- Keeps hands and loose cables away from the crank that drives a robot's lift.
- Datum: the crank's axis, at the outer face of the reducer that drives it.
- The crank and its pin sweep a radius of 70 mm over the top of the axis. They reach 84 mm outboard.
- A rod leaves toward the rear and swings with the crank; that side must stay open.
- Support: the flat top of a bracket, 73 mm above the axis and 25 mm deep, with two M5 threads 30 mm to each side of the axis and 12.5 mm outboard of the datum. Below its top the bracket widens to 72 mm ahead of the axis and behind it.
- With the deck lowered, its ribs hang 88 mm above the axis.
- It must come off for service without disturbing the crank.
- 1,500 a year.

The guard needs a roof, an outboard wall and a front wall, and no back. A 3 mm DC01 blank, laser-cut and bent twice, gives all three without a weld, and needs no tool of its own at 1,500 a year.

- The roof lies straight on the bracket, 3 mm above the crank's sweep. It is 138 mm long, so it covers nearly the whole 140 mm swept width.
- The outboard wall's inside is 91 mm from the datum, 7 mm clear of the crank's pin. The front wall's inside is 75 mm ahead of the axis, 5 mm clear of the full sweep.
- Both walls reach 100 mm down from the top of the roof, to 24 mm below the axis, and so shield the crank from outboard and from the front.
- The front wall is 65 mm wide and separate from the other at the corner, which keeps the bends simple.
- Two M5 screws hold the roof and come out from above. With the deck lowered only 12 mm are free over the roof, so the deck and the robot's front cover come off first; the crank stays as it is.

The part in FreeCAD (millimetres):

```python
"""Crank guard. It lies on its roof, with one wall outboard and one in front; the drive rod leaves at the back.
The top of the roof is z = 0 and z runs down, so the crank's axis is at x = 0, z = 76; x points to the rear, and y outboard from the reducer's face."""

import math
import FreeCAD as App
import Part
from FreeCAD import Vector

BRACKET_X = (41, 66)
GUARD_W, GUARD_REACH, GUARD_FRONT, GUARD_FLAP, GUARD_DROP, GUARD_T, GUARD_SCREW = 138, 94, 78, (20, 85), 100, 3, 30  # over the drive crank
CLEAR = {3: 3.4, 4: 4.5, 5: 5.5, 6: 6.6, 8: 9, 10: 11}


def middle(span):
    return (span[0] + span[1]) / 2


def size(span):
    return span[1] - span[0]


def both(points):
    """Each point, and its mirror image across x = 0."""
    return [(way * x, y) for way in (1, -1) for x, y in points]


def bore(d, deep):
    return Part.makeCylinder(d / 2, deep + 0.01, Vector(0, 0, -deep))


def bent_strip(reach, drop, thick, width):
    """A strip along y, bent up into a wall at its far end, with an inside radius of one thickness."""
    x = -width / 2
    bend_y, bend_z = reach - 2 * thick, 2 * thick

    def bend(radius):
        start = Vector(x, bend_y, bend_z - radius)
        mid = Vector(x, bend_y + radius * math.sqrt(0.5), bend_z - radius * math.sqrt(0.5))
        end = Vector(x, bend_y + radius, bend_z)
        return Part.Arc(start, mid, end).toShape()

    outside = Part.makePolygon([
        Vector(x, bend_y, thick),
        Vector(x, 0, thick),
        Vector(x, 0, 0),
        Vector(x, bend_y, 0),
    ])
    wall = Part.makePolygon([
        Vector(x, reach, bend_z),
        Vector(x, reach, drop),
        Vector(x, reach - thick, drop),
        Vector(x, reach - thick, bend_z),
    ])
    profile = Part.Wire(outside.Edges + [bend(2 * thick)] + wall.Edges + [bend(thick)])
    return Part.Face(profile).extrude(Vector(width, 0, 0))


GUARD_HOLES = both([(GUARD_SCREW, size(BRACKET_X) / 2)])

part = bent_strip(GUARD_REACH, GUARD_DROP, GUARD_T, GUARD_W)
front = bent_strip(GUARD_FRONT, GUARD_DROP, GUARD_T, size(GUARD_FLAP))
front.rotate(Vector(0, 0, 0), Vector(0, 0, 1), 90)
front.translate(Vector(0, middle(GUARD_FLAP), 0))
part = part.fuse(front).removeSplitter()
for x, y in GUARD_HOLES:
    part = part.cut(bore(CLEAR[5], 4).translated(Vector(x, y, GUARD_T)))

result = part
Part.show(result)
```
